A transformer tank has a raised bay on one end. The bay's 12 mm floor holds the 8 mm side wall against the oil, but that hold stops dead where the floor meets the tank's lower end wall, also 8 mm. We need a piece inside the tank, at each side, that carries the hold past this corner and lets it fade out.

Take the inner corner of end wall and side wall as datum, level with the bay floor's underside. The floor lies from 0 to 12 mm up, on the other side of the end wall. A vertical weld runs down the corner. Pressure there is 0.65 bar.

A lead post stands 51 mm off the side wall, from 102 to 142 mm along it. Lead clamps end 8 mm above the floor's upper face. Hot oil all round. 240 a year.

The force has to go straight through the end wall, so the bracket is a flat 12 mm plate in line with the bay floor. It runs 85 mm along the end wall and 240 mm along the side wall.

An abrupt end would only move the hard spot along the wall. The free edge therefore falls in two straight slopes, joined by a hollow curve of 150 mm radius, down to a toe 10 mm high. At the lead post it is 38 mm deep, which leaves 13 mm. Being level with the floor, it also stays under the lead clamps.

A 10 mm cut across the inner corner clears the vertical weld. S355 suits a place where stress gathers. The outline is laser-cut with no bends, and the same piece turned over serves the other side.

The part in FreeCAD (millimetres):

```python
"""Bay bracket. Carries the bay floor's hold on the side wall past the corner, and lets it run out in a soft toe.

From the inner corner, x runs along the side wall and y along the end wall; z = 0 is the middle of the plate, 6 mm above the bay floor's underside.
"""

import math
import FreeCAD as App
import Part
from FreeCAD import Vector

BAY_FLOOR_T = 12
CORNER_L, CORNER_W, CORNER_TOE, CORNER_WAIST = 240, 85, 10, (70, 44, 150)  # along the side wall, along the end wall, toe and corner cut, waist (x, y, radius)

thickness = BAY_FLOOR_T
z = -thickness / 2

# The waist is an arc tangent to the two sloping sides
x, y, radius = CORNER_WAIST
waist = Vector(x, y, z)
toe = Vector(CORNER_L, CORNER_TOE, z)
wall = Vector(0, CORNER_W, z)
to_toe = (toe - waist).normalize()
to_wall = (wall - waist).normalize()
half_angle = to_toe.getAngle(to_wall) / 2
arc_start = waist + to_toe * (radius / math.tan(half_angle))
arc_middle = waist + (to_toe + to_wall).normalize() * (radius / math.sin(half_angle) - radius)
arc_end = waist + to_wall * (radius / math.tan(half_angle))

sides = Part.makePolygon([
    arc_end,
    wall,
    Vector(0, CORNER_TOE, z),
    Vector(CORNER_TOE, 0, z),
    Vector(CORNER_L, 0, z),
    toe,
    arc_start,
])
arc = Part.Arc(arc_start, arc_middle, arc_end).toShape()
outline = Part.Wire(sides.Edges + [arc])

result = Part.Face(outline).extrude(Vector(0, 0, thickness))
Part.show(result)
```
